A cryopump's 15 K panels, 157 mm across, need a cup around them that stops room radiation and freezes water near 80 K. It hangs open end down from a cooled, foil-covered face 86 mm across with six M4 threads on a 77 mm circle; from that seat the gate valve's face is 249.8 mm below, the vessel's bore is 196 mm, a 54 mm flange must pass through the middle during fitting, sensor leads rise 78 mm from the axis, 30 degrees from a thread, and a 10 mm purge tube comes down 75 mm from it, a quarter turn anticlockwise seen from above. A 2 mm stiffening disc, 160 mm across, lies inside on the floor, and four louver feet meet the wall from 227.6 to 237.6 mm down, bringing about 5 W of the 12 W of room radiation that enters; touching any warm part would short the cooling, also with the pump on its side, and 400 are made a year.

The cup must conduct well and touch nothing warm. It is spun from 1 mm OFHC copper in stages with anneals, since at 400 a year a mandrel costs far less than drawing dies for a piece 242 mm deep.

- **Wall:** even if all 12 W came in at the louver's feet and flowed up 0.23 m of copper with a section of 5.8 cm², that would cost nearly 10 K at about 500 W/m K, so the rim still freezes water. Half the thickness would double the drop.
- **Outside diameter:** 186 mm leaves 5 mm to the vessel.
- **Length:** the rim stops 7.8 mm inside the valve's face.
- **Eye:** 60 mm lets the 54 mm flange through with 3 mm all round.
- **Purge hole:** 16 mm, so 3 mm clear of the tube. The leads have a 6 mm hole.
- **Corner:** 7 mm inside radius, which spinning can follow and which leaves the floor flat under the stiffening disc.

Bright nickel outside reflects the vessel's radiation. Black nickel inside absorbs what enters by the inlet before it reaches the panels.

CAD program (FreeCAD, mm):

```python
"""Shield, drawn upside down: the open end is up, z = 0 is the floor's inner face and the seat is at z = -1.
The angles of the lead and purge holes, given as seen from above the pump, are therefore negated."""

import math
import FreeCAD as App
import Part
from FreeCAD import Vector

PORT_R = 78
SENSOR_ANGLE = 0
PURGE_ANGLE = 90
PURGE_R = 75
PURGE_D = 10
STATION_1_PCD = 77
SHIELD_R, SHIELD_T, SHIELD_H, SHIELD_CORNER, SHIELD_EYE = 92, 1, 241, 7, 60
LEAD_HOLE = 6
PURGE_HOLE = PURGE_D + 6


def polar(r, angle, z=0):
    return Vector(r * math.cos(math.radians(angle)), r * math.sin(math.radians(angle)), z)


def on_circle(pcd, angles, z=0):
    return [polar(pcd / 2, a, z) for a in angles]


def evenly(n, first=0):
    return [first + 360 * k / n for k in range(n)]


SIXTHS = evenly(6, 30)
# Mouths and diameter of each group of holes
SHIELD_HOLES = [(on_circle(STATION_1_PCD, SIXTHS, -SHIELD_T), 4.5),
                ([polar(PORT_R, -SENSOR_ANGLE, -SHIELD_T)], LEAD_HOLE),
                ([polar(PURGE_R, -PURGE_ANGLE, -SHIELD_T)], PURGE_HOLE)]


def bend(r):
    """Quarter arc of the shield's corner, from the floor up to the wall."""
    x, z = SHIELD_R - SHIELD_CORNER, SHIELD_CORNER
    d = r * math.sqrt(0.5)
    return Part.Arc(Vector(x, 0, z - r), Vector(x + d, 0, z - d), Vector(x + r, 0, z)).toShape()


eye = SHIELD_EYE / 2
outer_r = SHIELD_R + SHIELD_T
bend_x = SHIELD_R - SHIELD_CORNER

section = Part.Wire([
    Part.makeLine(Vector(eye, 0, -SHIELD_T), Vector(bend_x, 0, -SHIELD_T)),
    bend(SHIELD_CORNER + SHIELD_T),
    Part.makeLine(Vector(outer_r, 0, SHIELD_CORNER), Vector(outer_r, 0, SHIELD_H)),
    Part.makeLine(Vector(outer_r, 0, SHIELD_H), Vector(SHIELD_R, 0, SHIELD_H)),
    Part.makeLine(Vector(SHIELD_R, 0, SHIELD_H), Vector(SHIELD_R, 0, SHIELD_CORNER)),
    bend(SHIELD_CORNER),
    Part.makeLine(Vector(bend_x, 0, 0), Vector(eye, 0, 0)),
    Part.makeLine(Vector(eye, 0, 0), Vector(eye, 0, -SHIELD_T)),
])
shield = Part.Face(section).revolve(Vector(0, 0, 0), Vector(0, 0, 1), 360)

drills = [Part.makeCylinder(d / 2, SHIELD_T, mouth) for at, d in SHIELD_HOLES for mouth in at]

result = shield.cut(drills)
Part.show(result)
```
